A swinging frame hangs between two shafts, and on each side this part joins the arm to its shaft. The arm is a box 420 mm high of 9.5 mm plate; the part is welded to its outer side, centred on the swing axis. The shaft has a flange of 248 mm, a 120 mm pilot 6 mm long, twenty M10 screws on a 224 mm circle that reach 20 mm past the joint, and an 8 mm locating pin on the same circle. A cable comes through the shaft's 76 mm bore into the arm. The drive gives up to 3.1 kN m a side, and an end stop adds about 45 kN across the axis. Six are needed a year, for indoor use.

The arm's wall is too thin for threads or a pilot, so a thick disc is welded onto it. It is S235, plasma cut and finished to 25 mm, which holds the screws' 20 mm of thread.

The disc is 620 mm across, larger than the arm is high. It therefore crosses the edges of the arm's top and bottom plates, 456 mm along each, and the torque goes into those plates as well as the thin side wall.

Twenty M10 at 27 kN each grip 20 x 27 x 0.12 = 65 kN across the axis and 7.3 kN m about it. The pilot backs them up when the end stop's push and the torque come together, so the pin only locates.

Face, 120 mm bore and pin hole are finished after welding. The arm itself is clamped for that. Four 9 mm holes on a 300 mm circle can hold the disc only before it is welded on, as the arm's side wall then closes them from behind.

CAD program (build123d, mm):

```python
"""Arm hub."""

from functools import cache
from math import cos, radians, sin, tan
from types import SimpleNamespace as Sizes
from build123d import *

G19 = 19
G25 = 25
G34 = 34
LEAD_IN = 0.5
DRILL_POINT = 1 / tan(radians(59))  # its height by its radius
HUB_D = 620
RECESS = 5
PROUD = 2
LINK_GROOVE = 3
PILOT_D = 120
WAY_D = 76.2
BRAKE_HUB = 25
HUB_SPLINE = (126, 138, 22, 3.5)
LARGE_BRAKE = Sizes(name="Large brake", d=400, length=90, pcd=350, screw=12, count=4, spline=HUB_SPLINE, disc=(16.5, 12), torque=2400, watts=72, kg=(45, 9))
HEADING_BRAKE = Sizes(name="Heading brake", d=640, length=260, pcd=560, screw=16, count=12, spline=(320, 340, 32, 0), disc=(20, 60), torque=16000, watts=240, kg=(270, 55, 55))


def drive(**given):
    """The sizes of one drive, with the heights that follow from them."""
    a = Sizes(**given)
    a.heading = "heading" in a.name
    a.seat = a.gap + G34 - RECESS
    a.disc = a.seat + a.width + PROUD
    a.disc_top = a.disc + (G34 - LINK_GROOVE if a.heading else G19)
    a.shaft_end = a.depth - min(a.brake.length, LARGE_BRAKE.length) + 10
    a.nose = a.shaft_end + (0 if a.brake is HEADING_BRAKE else BRAKE_HUB)
    a.face = a.depth + a.plate_t
    a.rotor_pcd, a.stator_pcd = (a.rotor[0] + a.rotor[1]) / 2, (a.rotor[2] + 3 + a.stator) / 2
    return a


A4 = drive(name="Outer pitch", gap=25, depth=265, bearing=(200, 250, 300), width=45, pcd=(224, 277), screw=10, count=20, hub=(WAY_D, 248),
           rotor=(330, 410, 460), stator=530, motor_screw=10, motor_count=12, plate_d=600, plate_t=G25, plate_pcd=572, plate_screw=10, plate_count=8,
           lengths=(140, 50, 30, 40, 45), brake=LARGE_BRAKE, rated=1600, peak=3100, amps=30, kg=(11, 52, 38), cooled=True, duct=375, outlet=(160, 56))


def polar(r, angle):
    return r * cos(radians(angle)), r * sin(radians(angle))


def circle_of(pcd, count, first=0.5):
    """Evenly spaced points; the first lies so many steps from the x axis."""
    return [polar(pcd / 2, 360 * (k + first) / count) for k in range(count)]


def outline(*corners):
    """A face through corners (x, y), or (x, y, radius) where they are rounded."""
    at, ends, edges = [Vector(*c[:2]) for c in corners], [], []
    for k, corner in enumerate(corners):
        back, on = (at[k - 1] - at[k]).normalized(), (at[(k + 1) % len(at)] - at[k]).normalized()
        r, half = corner[2] if len(corner) > 2 else 0, radians(back.get_angle(on)) / 2
        ends.append((at[k] + back * r / tan(half), at[k] + on * r / tan(half)))
        if r:
            edges.append(Edge.make_three_point_arc(ends[k][0], at[k] + (back + on).normalized() * (r / sin(half) - r), ends[k][1]))
    edges += [Edge.make_line(ends[k - 1][1], ends[k][0]) for k in range(len(at))]
    face = Face(Wire.combine(edges)[0])
    return face if face.normal_at().Z > 0 else -face


@cache
def revolved(*profile):
    """A solid about z from its half section (r, z), or (r, z, radius) at rounded corners."""
    return Solid.revolve(Plane.XZ * outline(*profile), 360, Axis.Z)


def cut(tool, points, on=Location()):
    with Locations(*[on * Pos(*p) for p in points]):
        add(tool, mode=Mode.SUBTRACT)


def holes(d, points, on=Location(), deep=400):
    """Plain holes, or tapped ones at their major diameter, so deep to both sides of a plane."""
    cut(revolved((0, -deep), (d / 2, -deep), (d / 2, deep), (0, deep)), points, on)


def reamer_drill(d):
    return round(d - (0.2 if d <= 13 else 0.5), 1)


def reamed(d, depth, points, on, through=True):
    """H7 dowel holes with a lead-in, from a face."""
    floor = [(0, -depth)] if through else [(reamer_drill(d) / 2, -depth), (0, -depth - reamer_drill(d) / 2 * DRILL_POINT)]
    cut(revolved((0, 0), (d / 2 + LEAD_IN, 0), (d / 2, -LEAD_IN), (d / 2, -depth), *floor), points, on)


def seat(inner, outer, depth, on):
    """A round groove or recess between two diameters, with lead-ins."""
    a, b = inner / 2, outer / 2
    side = [(a, -depth), (a, -LEAD_IN), (a - LEAD_IN, 0)] if inner else [(0, -depth), (0, 0)]
    cut(revolved((b + LEAD_IN, 0), (b, -LEAD_IN), (b, -depth), *side), [(0, 0)], on)


def top(z):
    return Pos(0, 0, z)


def tube(d, wall, length):
    with BuildPart() as piece:
        with BuildSketch():
            Circle(d / 2)
            Circle(d / 2 - wall, mode=Mode.SUBTRACT)
        extrude(amount=length)
    return piece.part


with BuildPart() as hub:
    add(tube(HUB_D, (HUB_D - PILOT_D) / 2, G25))
    seat(0, PILOT_D, G25, top(G25))
    holes(A4.screw, circle_of(A4.pcd[0], A4.count))
    reamed(8, G25, [(A4.pcd[0] / 2, 0)], top(G25))
    holes(9, circle_of(A4.bearing[2], 4))  # for clamping before it is welded on

result = hub.part
```
